The right flank of a patrol vehicle needs a cover between its wheels, over a tray of electronics. Measure outward from the centreline and aft from midway between the axles. The tray's edge runs through (336, -456), (484, -385), (500, -140), (486, 360) and (330, 518), 172 to 177 mm above the floor. The deck's lip overhangs at 378 mm, and the cover must come off sideways beneath it. Three upright steel stays, 30 mm wide, stand behind it near (462, -408), (513, -122) and (414, 450). Foam tape 1.1 mm thick bonds the cover to them, and a screw from below holds each to the tray; they come off with the cover. The front tyre, turned 25 degrees, comes as near as (493, -519). A flat aluminium trim panel, 374 mm long, is to sit sunk into the long side; its lower edge rises aft, so that it is 124 mm high in front and 100 mm behind. Loads are hand pushes and gravel, in sun up to 70 C. Thirty a year.

A cover a metre long at 30 a year suits vacuum forming: one simple mould, and ASA sheet that stands the sun. The wall is 3 mm after forming.

The skirt follows the tray's edge in flat facets, from 158 mm, which hides the tray, to 377 mm, 1 mm under the deck's lip. It has no top flange, so it slides out sideways. The slanting front facet lies at 26 degrees, nearly parallel to the turned tyre and over 100 mm from it.

Everything must also leave the mould sideways. The end facets therefore lean 4 to 7 degrees to that direction, and the recesses have sloping walls. The vertical corners have 20 mm radii, so the sheet doesn't thin there. A 22 mm deep recess in the long side takes the trim panel and stiffens the largest flat. Flat facets also give the stays a full-width seat.

The part in CadQuery (millimetres):

```python
"""Skirt right. Drawn as the left one, with x outward, y aft and z up from the floor, and then mirrored, so that it lies at negative x."""

import math
import cadquery as cq

WALL = 3
DECK_LIP_Z = 378
SKIRT_PLAN = [(240, -478), (340, -466), (494, -392), (514, -140), (499, 366), (331, 532), (240, 539)]
SKIRT_Z = (158, DECK_LIP_Z - 1)  # passes under the deck's lip, to come off sideways
SKIRT_RECESSES = ((2, [(24, 182), (232, 182), (232, 356), (24, 356)], 7), (3, [(38, 180), (474, 208), (474, 368), (38, 368)], 22))  # facet, outline, depth
SKIRT_TAPER = 50


def block(x0, x1, y0, y1, z0, z1):
    return cq.Workplane("XY", origin=(x0, y0, z0)).box(x1 - x0, y1 - y0, z1 - z0, centered=False)


def skirt_facet(k, depth=0):
    """The plane of one facet of the left skirt, or a depth under it: x runs aft along it, y is the height."""
    a, b = SKIRT_PLAN[k], SKIRT_PLAN[k + 1]
    dx, dy = b[0] - a[0], b[1] - a[1]
    plane = cq.Plane(origin=(*a, 0), xDir=(dx, dy, 0), normal=(dy, -dx, 0))
    return cq.Workplane(plane).workplane(offset=-depth)


def edges_at(body, edges):
    """The edges of a body that lie where the given ones do."""
    centers = [e.Center() for e in edges]
    return body.edges().filter(lambda e: any((e.Center() - c).Length < 0.01 for c in centers))


def skirt_body(depth, margin=0):
    """All that lies behind the skirt's outside, or behind a depth under it."""
    slant = math.tan(math.radians(90 - SKIRT_TAPER) / 2)
    body = block(SKIRT_PLAN[0][0] - margin, 600, -700, 700, SKIRT_Z[0] - margin, SKIRT_Z[1] + margin)
    for k in range(len(SKIRT_PLAN) - 1):
        body = body.cut(skirt_facet(k, depth).rect(4000, 4000).extrude(1000))
    body = body.edges("|Z").filter(lambda e: e.Center().x > 300).fillet(20 - depth)
    for k, shape, deep in SKIRT_RECESSES:
        face = skirt_facet(k, depth)
        plane = face.plane
        radius = deep * math.tan(math.radians(SKIRT_TAPER)) + 10
        recess = (
            face.polyline(shape)
            .close()
            .offset2D(-radius)
            .offset2D(radius + depth * slant)  # round corners, grown all round
            .extrude(-deep, taper=SKIRT_TAPER)
        )
        rim, floor = (
            [e for e in recess.edges().vals() if abs(plane.toLocalCoords(e.Center()).z + z) < 0.01]
            for z in (0, deep)
        )
        body = body.cut(recess)
        body = edges_at(body, rim).fillet(10 - depth)
        body = edges_at(body, floor).fillet(7 + depth)
    return body


def make_skirt_left():
    return skirt_body(0).cut(skirt_body(WALL, 5))


result = make_skirt_left().mirror("YZ")
```
